A robot's upper arm has two clear acrylic side plates, 58 mm apart inside, and they need tying together between shoulder and elbow. Only one plate is driven.

Measured down the arm from its swing axis:

- The plates have a straight outboard edge, 25 mm from the axis, all the way down.
- The elbow's housing fills the space from 83 mm on.
- The swing servo stays still between the plates while the arm turns round it. Its case reaches 15 mm to either side of the axis and 50 mm down. The arm swings from 5° inward to 115° outward.

The drive can stall at 9 N m; take half of that as crossing to the idle plate. The arm should stay see-through. Ten a year.

The swing decides where the tie can go. As the arm rises outward, the still servo leaves through the arm's inboard side, so that side must stay open. The web therefore closes the outboard side, flush with the plates' edges.

It is a plain rectangle of 3 mm clear acrylic, laser cut, 58 × 74.8 mm. Being the same material as the plates, it can be cemented to them and needs no screws. It starts 8 mm below the axis and ends 0.2 mm short of the elbow's housing.

Its inner face lies 22 mm from the axis. With the arm 5° inward the servo's lower corner comes out to 15 cos 5° + 50 sin 5° = 19.3 mm, so 2.7 mm is left.

Half the stall torque, 4.5 N m, on a joint 74.8 mm long and 3 wide gives about 1.6 MPa in the cement.

The model, in CadQuery:

```python
"""Arm web."""

import cadquery as cq

STOUT = 3
SEAM = 0.2
UPPER_ARM = 125
ARM_HALF = 29
WEB_FROM = 8
SERVO_BLOCK = (-42, 20)
WEB_L = UPPER_ARM + SERVO_BLOCK[0] - SEAM - WEB_FROM


def make_arm_web():
    """Cemented between the two sides of an upper arm.
    The origin is the middle of its outboard face, 45.4 mm below the swing axis; x runs from plate to plate, y down the arm, z inboard."""
    return cq.Workplane("XY").box(2 * ARM_HALF, WEB_L, STOUT, centered=(True, True, False))


result = make_arm_web()
```
